- Carries a brake's holding torque, 1.56 N m either way, from a floating friction disc to the motor shaft.
- Datum: a shaft shoulder at z = 0. Behind it the seat is 12.02 mm, within 0.004 mm, and ends at a bearing at z = 7.
- Key: 4 mm wide, its top 7.5 mm from the axis, ending at z = 5.5 and starting ahead of the shoulder.
- Disc: 3 mm thick, from z = -0.5 to 2.5, slid on from the rear. Its bore is 20.2 mm, with 16 grooves to 23.8 mm diameter, 2.2 mm wide at 10.9 mm radius, flanks leaning 10 degrees.
- A moving plate with a 17 mm bore has its rear face at z = -0.5; the hub mustn't touch it.
- A fixed plate with a 26 mm bore surrounds z = 2.5 to 5.
- Volume: 20,000 a year, one in each motor.

Sixteen teeth and a keyway, all parallel to the axis, can be pressed in one stroke. I sinter the hub in steel and ream the bore to 12 H6. That makes it 0.005 to 0.024 mm tight on its seat, so it can't creep back toward the bearing.

The teeth run from 20 to 23.6 mm diameter and leave 0.1 mm a flank in the disc's grooves, which keeps the disc free to float. The tips pass inside the fixed plate with 1.2 mm to spare.

The disc needs little more than 2 mm of tooth, but the hub is 6 mm long, for its grip on the shaft and the key. It still stops 1 mm short of the bearing. If the key alone took the torque, it would carry 260 N on about 5.4 mm², or 48 MPa. Around the keyway's corners 1.9 mm of metal remains below the tooth roots.

The rear ends of the teeth are chamfered at 45 degrees to lead the disc on, and the front of the bore is chamfered for the press.

The part in FreeCAD (millimetres):

```python
"""Brake hub."""

import math

import FreeCAD as App
import Part
from FreeCAD import Vector

LEAD = -0.5
BREAK = -0.3
HUB_BORE = 12
HUB_KEY = (4, 8)
HUB_KEYWAY = 7.8
TEETH = 16
SPLINE_ROOT = 20
SPLINE_TIP = 23.6
SPLINE_TOOTH = 2.3
HUB_H = 6
HUB_KEY_PLAY = 0.05
Z = Vector(0, 0, 1)


def waste(contour, z):
    """What the lathe takes off between a contour and the plane z."""
    corners = [*contour, (contour[-1][0], z), (contour[0][0], z), contour[0]]
    section = Part.Face(Part.makePolygon([Vector(r, 0, h) for r, h in corners]))
    # Start between two teeth, so that the seam crosses none of them
    section.rotate(Vector(0, 0, 0), Z, 180 / TEETH)
    return section.revolve(Vector(0, 0, 0), Z, 360)


def spline(height):
    x0 = SPLINE_ROOT / 2 - 0.5
    x1 = SPLINE_TIP / 2
    y0 = (SPLINE_TOOTH + 0.2) / 2
    y1 = y0 - (x1 - x0) / math.tan(math.radians(80))
    corners = [(x0, -y0), (x1, -y1), (x1, y1), (x0, y0), (x0, -y0)]
    section = Part.Face(Part.makePolygon([Vector(x, y, 0) for x, y in corners]))
    tooth = section.extrude(Z * height)
    teeth = [tooth.rotated(Vector(0, 0, 0), Z, i * 360 / TEETH) for i in range(TEETH)]
    body = Part.makeCylinder(SPLINE_ROOT / 2, height).multiFuse(teeth).removeSplitter()
    upright = [e for e in body.Edges if e.BoundBox.ZLength > height / 2]
    return body.makeFillet(0.3, upright)


def keyed_bore(d):
    x = (HUB_KEY[0] + HUB_KEY_PLAY) / 2
    y = math.sqrt((d / 2) ** 2 - x ** 2)
    bore = Part.Arc(Vector(x, y, 0), Vector(0, -d / 2, 0), Vector(-x, y, 0)).toShape()
    key = Part.makePolygon([
        Vector(-x, y, 0),
        Vector(-x, HUB_KEYWAY, 0),
        Vector(x, HUB_KEYWAY, 0),
        Vector(x, y, 0),
    ])
    return Part.Face(Part.Wire([bore, *key.Edges]))


HUB_LEAD_IN = [(SPLINE_ROOT / 2 - LEAD, HUB_H), (SPLINE_TIP / 2 - LEAD, HUB_H - (SPLINE_TIP - SPLINE_ROOT) / 2)]

hub = spline(HUB_H)
hub = hub.cut(keyed_bore(HUB_BORE).extrude(Z * HUB_H))

# 45 degree countersink at the bottom, with its seam in the keyway
sink_radius = HUB_BORE / 2 - BREAK
countersink = Part.makeCone(sink_radius, sink_radius - 1, 1)
countersink.rotate(Vector(0, 0, 0), Z, 90)
hub = hub.cut(countersink)

hub = hub.cut(waste(HUB_LEAD_IN, HUB_H + 1))

result = hub
Part.show(result)
```
